- Holds a video transmitter above a flight controller's case and leads its heat down into the deck's copper.
- Datum: centre of the case on the deck. The case is 39.4 mm square and 12 mm high.
- Transmitter: 30 x 19 x 6 mm, 10 g, centred at (8, 9), underside 16 mm up. M2 screws come down through it at x = 1 and 15 and reach 2 mm below it.
- Deck: M2 screws rise at (27.5, 9.5) and (27.5, 15.5). Keep within x = 31.
- USB port in the case's +x side, 11 mm wide at its top and 11.6 mm at its bottom, centred on y = 0. A cable must reach it.
- Servo plugs stand up to 21 mm high between x = -16.3 and -8.7.
- Heat: 2.2 W. Landings of 10 g.
- 3,000 a year.

Heat and a crowded deck decide the shape. A strip of 2 mm 5052, laser-cut and bent twice, conducts well and needs no tool of its own. Its foot points outward to the deck screws, its leg rises beside the case, and its shelf reaches back over it.

The leg is 12 mm wide and stands from y = 6.5 to 18.5 mm, so it misses the USB opening by 0.7 mm where that is widest. It clears the case's side by 0.6 mm, and the shelf clears the lid by 2 mm. Over about 30 mm of path, 2.2 W through 24 mm² warms the transmitter by some 20 K above the deck.

The shelf widens to the transmitter's 19 mm over 23 mm of length, to gather heat. It ends level with the transmitter, 1.7 mm short of the servo plugs. All four holes are tapped M2, which gives five threads in 2 mm, enough for a 10 g module. The inside bend radius is 2 mm, equal to the sheet.

The model, in CadQuery:

```python
"""Transmitter stand. Bent bracket that carries the transmitter, and leads its heat into the deck's copper; the origin is under its leg's inner face, at (20.3, 12.5, 0) from the brief's datum.
The constants give places in the craft's coordinates, where that datum lies at (0, -26, 8.5)."""

import cadquery as cq

DECK_Z = 8.5
M2 = 2
SHEET_T, BEND_R, SHEET_CORNER_R = 2, 2, 1  # thickness, inside bend radius, radius of the corners
VTX, VTX_AT, VTX_Z, VTX_SCREW = (30, 19, 6), (8, -17), 24.5, 7  # over the controller's case, and clear of it
STAND_X, STAND_W, STAND_FOOT, STAND_SCREW_OUT, STAND_SCREW_PITCH, STAND_SHELF_L = 20.3, 12, 10, 7.2, 6, 23  # its leg stands beside the USB port, toward +y
STAND_Y = VTX_AT[1] + (VTX[1] - STAND_W) / 2
VTX_SCREWS = [(VTX_AT[0] + side * VTX_SCREW, VTX_AT[1]) for side in (1, -1)]
STAND_SCREWS = [(STAND_X + STAND_SCREW_OUT, STAND_Y + side * STAND_SCREW_PITCH / 2) for side in (1, -1)]

top, back, bend = VTX_Z - DECK_Z, VTX_AT[0] - VTX[0] / 2 - STAND_X, BEND_R + SHEET_T
shelf = (
    cq.Workplane("XY")
    .box(STAND_SHELF_L, VTX[1], SHEET_T, centered=(True, True, False))
    .translate((back + STAND_SHELF_L / 2, VTX_AT[1] - STAND_Y, top - SHEET_T))
)
stand = (
    cq.Workplane("XZ")
    .moveTo(STAND_FOOT, 0)
    .lineTo(bend, 0)
    .tangentArcPoint((0, bend), relative=False)
    .lineTo(0, top - bend)
    .tangentArcPoint((-BEND_R, top - SHEET_T), relative=False)
    .lineTo(back, top - SHEET_T)
    .lineTo(back, top)
    .lineTo(-BEND_R, top)
    .tangentArcPoint((SHEET_T, top - bend), relative=False)
    .lineTo(SHEET_T, bend)
    .tangentArcPoint((bend, SHEET_T), relative=False)
    .lineTo(STAND_FOOT, SHEET_T)
    .close()
    .extrude(STAND_W / 2, both=True)
    .union(shelf)
)
stand = stand.edges("|Z").filter(lambda edge: edge.Length() < bend).fillet(SHEET_CORNER_R)
stand = (
    stand.copyWorkplane(cq.Workplane("XY", origin=(0, 0, top)))
    .pushPoints([(x - STAND_X, y - STAND_Y) for x, y in STAND_SCREWS + VTX_SCREWS])
    .hole(M2)
)

result = stand
```
